- Heights are measured from the floor of a closed, greased gear case.
- The part is the middle shaft of a two-stage spur drive that indexes a lathe turret. It takes torque from a wheel and passes it to a large gear.
- Bearings: two plain bronze bushes, bore 20 mm, 15 mm long. One lies from -15 to 0 mm, the other from 71 to 86 mm.
- Large gear: 90 teeth, module 2, 20 degrees, teeth from 5 to 27 mm, axis 108 mm away. The shaft turns five times as fast.
- Wheel: bore 25 mm, from 49 to 70.9 mm, driven by a round-ended key 8 x 7 x 18 mm whose top stands 15.5 mm from the axis.
- Peak torque 60 N m, reversing, at 400 r/min.
- Some end play is wanted. The lower bush's face takes the end thrust one way; the other way the wheel's hub, 45 mm outside, bears on the case's steel cover, which lies flush with the upper bush (26 mm outside).
- Yearly need: 400.

The large gear and the ratio fix the pinion at 18 teeth, 36 mm pitch diameter and 31 mm root diameter. A separate pinion on a keyed seat would have little metal left under its teeth, so the teeth are cut on the shaft itself.

They run from 3 to 29 mm, 2 mm past the large gear on each side. The body is 30 mm thick, just under the tooth root, so the hob runs out freely.

60 N m gives a tooth force of 60 / 0.018 = 3.3 kN and, with a form factor of 0.31, about 245 MPa at the root. That and the sliding flanks call for case-hardened 20MnCr5. The shaft is turned, hobbed and given its keyseat, then hardened and ground on its journals and the wheel's seat.

The journals are 19.95 mm, for 0.05 mm of running play. A shoulder at 49 mm locates the wheel on a 25 mm seat. The lower shoulder stands 0.1 mm off its bush, and the wheel 0.1 mm off the other, which gives 0.2 mm of end play.

CAD program (CadQuery, mm):

```python
"""Layshaft. The gear case's floor lies at z = 485 (CASE_FLOOR)."""

import math
import cadquery as cq

PLAY = 0.05  # of the journals in their bushes, on the diameter
EDGE = 0.5  # chamfer on turned edges
TIGHT = 0.01
GEAR_MODULE = 2
LAY_TEETH = 18
CASE_FLOOR = 485
CASE_RIM = 556
WHEEL_Z = 534
LAY_BUSH = (20, 26, 15)
LAY_KEY = (8, 8.5, 15.8, WHEEL_Z + 1, WHEEL_Z + 19)
LAY_FACE = (CASE_FLOOR + 3, CASE_FLOOR + 29)
BACKLASH = 0.1
WHEEL_BORE = 25


def tan(degrees):
    return math.tan(math.radians(degrees))


def polar(radius, degrees):
    return radius * math.cos(math.radians(degrees)), radius * math.sin(math.radians(degrees))


def cylinder(diameter, start, end):
    return cq.Workplane("XY", origin=(0, 0, start)).circle(diameter / 2).extrude(end - start)


def gear_teeth(teeth, start, end, phase=0):
    """A spur gear of 20 degrees pressure angle; phase in pitches."""
    pitch_r = GEAR_MODULE * teeth / 2
    base, root, tip = pitch_r * math.cos(math.radians(20)), pitch_r - 1.25 * GEAR_MODULE, pitch_r + GEAR_MODULE

    def half(r):
        pressure = math.acos(min(base / r, 1))
        return math.degrees(math.pi / 2 / teeth - BACKLASH / 2 / pitch_r + tan(20) - math.radians(20) - math.tan(pressure) + pressure)

    pitch = 360 / teeth
    profile = cq.Workplane("XY", origin=(0, 0, start)).moveTo(*polar(root, pitch * phase - half(root)))
    for k in range(teeth):
        middle = pitch * (k + phase)
        profile = (
            profile.lineTo(*polar(base, middle - half(base)))
            .threePointArc(polar(pitch_r, middle - half(pitch_r)), polar(tip, middle - half(tip)))
            .threePointArc(polar(tip, middle), polar(tip, middle + half(tip)))
            .threePointArc(polar(pitch_r, middle + half(pitch_r)), polar(base, middle + half(base)))
            .lineTo(*polar(root, middle + half(root)))
        )
        if k < teeth - 1:
            profile = profile.lineTo(*polar(root, middle + pitch - half(root)))
    return profile.close().extrude(end - start)


def keyseat(width, floor, top, start, end):
    """A round-ended key or its seat, on the +y side of a shaft along z."""
    return (
        cq.Workplane("XZ", origin=(0, floor, (start + end) / 2))
        .slot2D(end - start, width, 90)
        .extrude(floor - top)
    )


journal = LAY_BUSH[0] - PLAY
shaft = (
    cylinder(journal, CASE_FLOOR - 14, CASE_RIM + 14).faces("<Z or >Z").edges().chamfer(EDGE)
    .union(cylinder(30, CASE_FLOOR + 0.1, WHEEL_Z).faces("<Z or >Z").edges().chamfer(EDGE))
    .union(cylinder(WHEEL_BORE + TIGHT, WHEEL_Z, CASE_RIM - 1).faces(">Z").edges().chamfer(EDGE))
    .union(gear_teeth(LAY_TEETH, *LAY_FACE, 0.5))
    .cut(keyseat(*LAY_KEY))
)

result = shaft
```
